The top of a small mains supply carries its controls and receives the tab of a neighbouring tank's lid. From the tank-side face, centreline and bench, it closes a case 71 mm long at z = 47.5, 79 mm wide for the first 18 mm and 120 mm beyond, whose rim has a tongue 1.05 mm thick and 2 mm high, left out for 9.3 mm either side of the centreline at the tank-side face. Four case pillars end at z = 38.2, at x = 9, y = ±30.5 and x = 61.5, y = ±50.5; a control board hangs at the same level on four screws. The lid's tab, 12 mm wide, reaches x = 14 with its underside at z = 49.5, and its 3 x 4 mm peg passes down at x = 4.7 into a chute in the case, which is open to the bench and inside reaches from x = 2.2 to 8.1 and is 15 mm wide; a steel plate of 6.5 x 10 x 0.5 mm lies under the tab. Display (20.2 x 16 mm), three 3 mm lamps and four push buttons come up where the board sets them, under films that keep splashes out; a rocker needing 19.4 x 13 mm goes through the top. The need is 3,000 a year.

As part of a mains enclosure the cover is ABS V0. Everything on it faces up or down, so a straight-pull mould makes it. The top is at z = 55 and 2.2 mm thick.

A rebate with 0.2 mm of clearance fits over the case's tongue. Eight bosses hang down to z = 38.2: four meet the pillars, whose screws come from below, and four carry the control board. No screw head shows on top.

The notch for the tab is 13.6 mm wide with its floor at z = 49, 0.5 mm under the tab. The steel plate lies flush in a recess there. The peg's hole is 4.6 x 7.2 mm, and a lip hanging 1.2 mm below it makes spilt buffer drip off instead of creeping along the underside.

A shallow recess takes the keypad film flush with the top, and a deeper one the clear film under it. The openings for the keys are smaller than the keys, so the film is supported all round.

The model, in FreeCAD:

```python
"""Cover."""

import math

import FreeCAD as App
import Part
from FreeCAD import Vector

DRAFT, CORE_DRAFT, COVE = 1, 0.6, 0.7  # COVE: radius of moulded inside corners
SIDES = (-1, 1)  # front and rear
EDGE = 1.2
PEG_X = 123.7
PEG_LEAD = 0.5
SUPPLY_X = 119
LENGTH, SUPPLY_HALF, STEP, NOSE_HALF, CORNER = 71, 60, 18, 39.5, 8
SUPPLY_PLAN = [(0, NOSE_HALF), (STEP, NOSE_HALF), (STEP, SUPPLY_HALF), (LENGTH, SUPPLY_HALF)]
NOTCH_L, NOTCH_HALF, NOTCH_FLOOR = 15, 6.8, 49
PEG_AT, PEG_HOLE, DRIP = (PEG_X - SUPPLY_X, 0), (4.6, 7.2), 0.9
KEEPER_AT, KEEPER, KEEPER_T, KEEPER_R = (11.1, 0), (6.5, 10), 0.5, 1  # steel in the notch's floor, by which the magnet holds the lid shut
TOP_PLAN = [(NOTCH_L, NOTCH_HALF), (0, NOTCH_HALF), *SUPPLY_PLAN]
SHELL = 2.2
SEAM = 47.5
TOP = 55
TONGUE, TONGUE_H = 1.05, 2
CEILING = TOP - SHELL
FILM = 0.3
KEY_FILM = 0.254
BORDER = 2.5
KEYS = {"time down": (37.5, 26, 13, 11), "time up": (51.25, 26, 13, 11), "voltage": (49, -11, 15.5, 15.5), "start": (18.5, -23, 15.5, 15.5)}
LAMPS = [(33 + 11 * k, -0.5 + 8.75 * k) for k in range(3)]
DISPLAY_AT = (44.4, 39.5)
DISPLAY = (20.2, 16, 7)
PANE_AT, PANE, KEY_LAND = (45, 23), (32, 53), 2  # clear film that shuts the windows from below
ROCKER_AT = (45, -37)
ROCKER_CUT = (19.4, 13)
PILLARS = [(x, s * y) for x, y in ((9, 30.5), (61.5, 50.5)) for s in SIDES]
SCREW_D = 2.9
PILOT = 0.8
CONTROL_TOP = 38.2
CONTROL_HOLES = [(28, -24), (61, -24), (61, 33), (27, 31)]


def plan(corners, z, inset=0, radius=EDGE, outer=None, draft=0):
    """An outline symmetric about y = 0, from its rear corners; outer is the radius of the two at the right.

    All corners are square. draft moves the rounded outline inwards.
    """
    points = [Vector(x, -y, z) for x, y in corners] + [Vector(x, y, z) for x, y in corners[::-1]]
    right = max(p.x for p in points)
    arcs = []
    for i, p in enumerate(points):
        before = (points[i - 1] - p).normalize()
        after = (points[(i + 1) % len(points)] - p).normalize()
        diagonal = before + after
        side = 1 if after.cross(before).z > 0 else -1  # minus at a re-entrant corner
        r = (outer - inset if outer and p.x == right else radius) - side * draft
        corner = p + diagonal * (side * (inset + draft))
        middle = corner + diagonal * (r * (1 - math.sqrt(0.5)))
        arcs.append((corner + before * r, middle, corner + after * r))
    edges = []
    for i, (start, middle, end) in enumerate(arcs):
        edges.append(Part.LineSegment(arcs[i - 1][2], start).toShape())
        edges.append(Part.Arc(start, middle, end).toShape())
    return Part.Wire(edges)


def supply_plan(z, inset=0, corners=SUPPLY_PLAN, draft=0):
    return plan(corners, z, inset, outer=CORNER, draft=draft)


def prism(outline, height):
    return Part.Face(outline).extrude(Vector(0, 0, height))


def rounded_block(at, w, h, radius, z, height):
    """A block with rounded upright edges, centred on at."""
    x, y = at
    outline = plan([(x - w / 2, h / 2), (x + w / 2, h / 2)], z, radius=radius)
    return prism(outline, height).translated(Vector(0, y, 0))


def block(at, w, h, z, height):
    return Part.makeBox(w, h, height, Vector(at[0] - w / 2, at[1] - h / 2, z))


def key_holes():
    """Room for each key's film to follow its switch down."""
    return [
        rounded_block((x, y), w - 2 * KEY_LAND, h - 2 * KEY_LAND, 1.5, CEILING, SHELL)
        for x, y, w, h in KEYS.values()
    ]


def round_top(shape, z, radius):
    return shape.makeFillet(radius, [e for e in shape.Edges if e.CenterOfMass.z > z - 0.01])


slope = math.tan(math.radians(2 * DRAFT))
cover = Part.makeLoft([supply_plan(SEAM), supply_plan(TOP, draft=(TOP - SEAM) * slope)], True, True)
cover = round_top(cover, TOP, 0.8)

cavity = Part.makeLoft(
    [
        supply_plan(SEAM, SHELL, TOP_PLAN),
        supply_plan(CEILING, SHELL, TOP_PLAN, draft=(CEILING - SEAM) * slope),
    ],
    True,
    True,
)
cover = cover.cut(round_top(cavity, CEILING, COVE))

# rebate for the case's tongue
rebate = prism(supply_plan(SEAM, SHELL - TONGUE - 0.2), TONGUE_H + 0.2)
rebate = rebate.cut(block((0, 0), 2 * (NOTCH_L + 2 * SHELL), 2 * (NOTCH_HALF + SHELL), SEAM - 1, TONGUE_H + 3))
cover = cover.cut(rebate)

# notch for the lid's tab
notch_plan = [(-NOTCH_L, NOTCH_HALF), (NOTCH_L, NOTCH_HALF)]
notch_draft = (TOP - NOTCH_FLOOR) * math.tan(math.radians(DRAFT))
notch = Part.makeLoft(
    [plan(notch_plan, NOTCH_FLOOR, radius=1.2, draft=notch_draft), plan(notch_plan, TOP, radius=1.2)],
    True,
    True,
)
cover = cover.cut(notch)

# drip lip, which hangs into the chute
lip = block(
    (PEG_AT[0] + DRIP / 2, 0), PEG_HOLE[0] + DRIP, PEG_HOLE[1] + 2 * DRIP, SEAM - DRIP - 0.3, DRIP + 0.3
)
cover = cover.fuse(lip).removeSplitter()
cover = cover.cut(block(PEG_AT, *PEG_HOLE, SEAM - SHELL, 2 * SHELL))
rim = [
    e
    for e in cover.Edges
    if abs(e.CenterOfMass.z - NOTCH_FLOOR) < 0.01
    and abs(e.CenterOfMass.x - PEG_AT[0]) < PEG_HOLE[0] / 2 + 0.1
    and abs(e.CenterOfMass.y - PEG_AT[1]) < PEG_HOLE[1] / 2 + 0.1
]
cover = cover.makeChamfer(PEG_LEAD, rim)

# recess for the keeper
cover = cover.cut(
    rounded_block(KEEPER_AT, KEEPER[0] + 0.3, KEEPER[1] + 0.3, KEEPER_R, NOTCH_FLOOR - KEEPER_T, KEEPER_T)
)

# recess for the keypad
cover = cover.cut(prism(supply_plan(TOP - KEY_FILM, BORDER - 0.2, TOP_PLAN), KEY_FILM))

# and for the window film
cover = cover.cut(
    rounded_block(PANE_AT, PANE[0] + 0.6, PANE[1] + 0.6, 1, TOP - KEY_FILM - FILM, KEY_FILM + FILM)
)

openings = key_holes()
openings.append(block(DISPLAY_AT, DISPLAY[0] + 0.8, DISPLAY[1] + 0.8, CEILING, SHELL))
openings += [Part.makeCylinder(1.7, SHELL, Vector(x, y, CEILING)) for x, y in LAMPS]
openings.append(block(ROCKER_AT, *ROCKER_CUT, CEILING, SHELL))
cover = cover.cut(openings)

height = CEILING - CONTROL_TOP
core_draft = height * math.tan(math.radians(CORE_DRAFT))
pillar_r = SCREW_D + 0.15
pilot_r = PILOT * SCREW_D / 2
feet = [Vector(x, y, CONTROL_TOP) for x, y in PILLARS + CONTROL_HOLES]
cover = cover.fuse([Part.makeCone(pillar_r - core_draft, pillar_r, height, p) for p in feet]).removeSplitter()
cover = cover.cut([Part.makeCone(pilot_r, pilot_r - core_draft, height, p) for p in feet])

result = cover.removeSplitter()
Part.show(result)
```
